The inner cover closes a four-pole breaker's case over its live parts and carries the trip electronics. Datum: middle of the case's rear face; X right, Y up, Z forward.
- Case: seat at Z 74, 183.4 x 213.9 mm, screw holes at X 0 and ±45, Y ±99.5. At each pole a terminal chamber 31 mm wide breaks through the seat's upper and lower edges, up to Z 86, and the cover must shut it. In the lower chambers a bulkhead from Y −101.8 to −104 reaches Z 73.9, and the cover must lap over its outer side.
- Cassettes at X ±22.5 and ±67.5 must be held down. Their fronts lie at Z 63 at Y 92, and at Z 59.3 at Y −35.5, where the mechanism leaves no room to reach the one at X 22.5. Rods tie all four together.
- The mechanism stands through the cover, centred on X 22.5. Over its pin heads it is 51.4 mm wide from Y −49 to 79; its handle support, 60 mm wide, must pass too. A curved shield 34 mm wide swings down through the opening as far as Y 84.
- Circuit board: rear face at Z 81, screws at X ±82, Y −97 and −61. Leads from four poles reach it from behind, through its slots at X −69.5, −24.5, 38.5 and 66.5, Y −76. The trip actuator is screwed down through it at X 8.5 and 36.5, Y −88.
- The front cover rests at Z 104.5. Its five screws are at X −70, Y 65.5; X 0 and 45, Y 87; X −8.5 and 53.5, Y −37.
- The trip unit's lid rests at Z 101 on four posts at X −32 and 74, Y −69 and −96. Its 3.3 mm holes at Y −69 take pegs.
- The trip button at X 11.5, Y −25.5 has a 3.2 x 3.7 mm foot and stops at Z 91.5. Its guide must pass between a spacer reaching Z 82 and a fork sliding at Z 86.1.
- 10,000 a year.

This cover lies directly over hot copper and insulates it from the electronics, so it is compression-moulded in glass polyester (BMC), which does not soften there.

It is a tray with a 2.5 mm floor and a rim up to the front cover at Z 104.5. The opening for the mechanism is 52.6 mm wide along the flanges and 62 mm in the middle, where the 60 mm handle support has to pass during assembly.

Ribs 11 mm deep reach from Z 74 to the cassettes at Z 63 and hold them down without screws of their own. Three more, 14.7 mm deep, bear on the lower ends at Z 59.3. Bosses lift the board 4.5 mm off the floor, and four slots of 6 x 12 mm let the leads through.

The button's guide hangs on an arm that starts from the floor beside the opening. The arm lies between Z 82.2 and 85.5, so it clears the spacer by 0.2 mm and the fork by 0.6 mm. The guide's slot is 3.5 x 4.1 mm, and its front face stops the button.

The part in build123d (millimetres):

```python
"""Inner cover."""

from build123d import *

CUT = Mode.SUBTRACT
DRAFT = 0.6
PITCH = 45
POLES = [PITCH * (i - 1.5) for i in range(4)]
WALLS, MECH_X = [-PITCH, 0, PITCH], POLES[2]
COVER_H = 107
BASE_Z = 74
END_Z = 86
DECK = 76.5
RIM = 104.5
COVER_SCREWS = [(-70, 65.5), (0, 87), (45, 87), (-8.5, -37), (53.5, -37)]
CASE_SCREWS = [(x, y) for x in WALLS for y in (-99.5, 99.5)]
PILOT = 2.9
BUTTON = (11.5, -25.5)
BUTTON_GUIDE = (88, 91.5)
LID_Z = 101
LID_PEGS, LID_POSTS = [(-32, -69), (74, -69)], [(-32, -96), (74, -96)]
BOARD_Z = 81
BOARD_SCREWS = [(x, y) for x in (-82, 82) for y in (-97, -61)]
LEAD_SLOTS = [-69.5, -24.5, 38.5, 66.5]
LEAD_Y = -76
ACTUATOR_EARS = [(MECH_X + x, -88) for x in (-14, 14)]
BULKHEAD_Y = -101.8
BULKHEAD_T = 2.2
ROTOR_Y, ROTOR_Z = 30, 33
CASSETTE_V = 30
WAIST = 26.3
SEAL_U = 62
PIVOT_Z = 61
CATCH = (-74, 17)
YOKE_X = 30
SPACER = (8, 6.2)
GUIDE_STEP = PIVOT_Z + CATCH[1] + SPACER[0] / 2 + 0.2


def outline(corners):
    """A face from corners (x, y), or (x, y, radius), in either order."""
    if sum(a[0] * b[1] - a[1] * b[0] for a, b in zip(corners, corners[1:] + corners[:1])) < 0:
        corners = corners[::-1]
    with BuildSketch(mode=Mode.PRIVATE) as sketch:
        Polygon(*[c[:2] for c in corners], align=None)
        for x, y, *radius in corners:
            if radius:
                fillet(sketch.vertices().sort_by_distance((x, y, 0))[0], radius[0])
    return sketch.face()


def rectangle(x0, x1, y0, y1, *radius):
    return outline([(x, y, *radius) for x, y in ((x0, y0), (x1, y0), (x1, y1), (x0, y1))])


def drafted(faces, z0, z1, mode=Mode.ADD, draft=DRAFT):
    """Extrudes faces from z0 to z1, narrowing as they go."""
    solid = extrude(faces, abs(z1 - z0), dir=(0, 0, 1), taper=draft, mode=Mode.PRIVATE)
    add((solid if z1 > z0 else solid.mirror(Plane.XY)).moved(Location((0, 0, z0))), mode=mode)


def block(x0, x1, y0, y1, z0, z1, mode=Mode.ADD, draft=DRAFT):
    drafted(rectangle(x0, x1, y0, y1), z0, z1, mode, draft)


def rounds(points, d, z0, z1, mode=Mode.ADD, draft=DRAFT):
    """Round bosses or holes, d across at z0."""
    with BuildSketch(mode=Mode.PRIVATE) as sketch:
        with Locations(*points):
            Circle(d / 2)
    drafted(sketch.faces(), z0, z1, mode, draft)


def lead_slots():
    return [rectangle(x - 3, x + 3, LEAD_Y - 6, LEAD_Y + 6, 2) for x in LEAD_SLOTS]


with BuildPart() as cover:
    block(-91.7, 91.7, 0.2 - COVER_H, COVER_H - 0.2, BASE_Z, RIM)
    block(-88.5, 88.5, -104, 104, RIM, DECK, CUT)
    rounds(COVER_SCREWS, 8.5, DECK, RIM)
    rounds(LID_PEGS + LID_POSTS, 6, DECK, LID_Z)
    rounds(LID_PEGS, 3, LID_Z, LID_Z + 2)
    rounds(BOARD_SCREWS + ACTUATOR_EARS, 7, DECK, BOARD_Z)
    for x0, x1, y0, y1 in ((-26.3, 26.3, -50.3, 80), (-YOKE_X - 1, YOKE_X + 1, -12, 62), (-18, 18, 0, 84.5)):  # opening for the mechanism
        block(MECH_X + x0, MECH_X + x1, y0, y1, DECK + 0.5, BASE_Z, CUT)
    with Locations(*[(x, 0) for x in POLES]):  # ribs that hold the cassettes down, and shut the terminal chambers
        block(-18.4, 18.4, ROTOR_Y + SEAL_U - 1.9, ROTOR_Y + SEAL_U + 1.9, BASE_Z, ROTOR_Z + CASSETTE_V)
        for s in (-1, 1):
            block(-15.1, 15.1, s * 105, s * 108.5, BASE_Z, END_Z - 0.1)
        block(-15.1, 15.1, BULKHEAD_Y - BULKHEAD_T - 2.2, BULKHEAD_Y - BULKHEAD_T - 0.2, BASE_Z, BASE_Z - 4)
    with Locations(*[(x, 0) for x in POLES if x != MECH_X]):
        block(-10, 10, -37, -34, BASE_Z, ROTOR_Z + WAIST)
    with Locations(BUTTON):  # the button's guide reaches over the spacer and under the fork
        block(-6.4, 6.4, -29, -24.9, DECK, GUIDE_STEP + 3.3)
        block(-6, 6, -27, -13, GUIDE_STEP, GUIDE_STEP + 3.3)
        block(-5.7, 5.7, -19, -13.3, GUIDE_STEP, BUTTON_GUIDE[1])
        block(-5.4, 5.4, -16, 5, *BUTTON_GUIDE)
        block(-1.75, 1.75, -2.05, 2.05, *BUTTON_GUIDE[::-1], CUT)
    rounds(COVER_SCREWS, PILOT, RIM, RIM - 13, CUT, 0)
    rounds(BOARD_SCREWS + ACTUATOR_EARS, 2.4, BOARD_Z, BASE_Z, CUT, 0)
    rounds(CASE_SCREWS, 4, DECK, BASE_Z, CUT)
    drafted(lead_slots(), DECK, BASE_Z, CUT)

result = cover.part
```
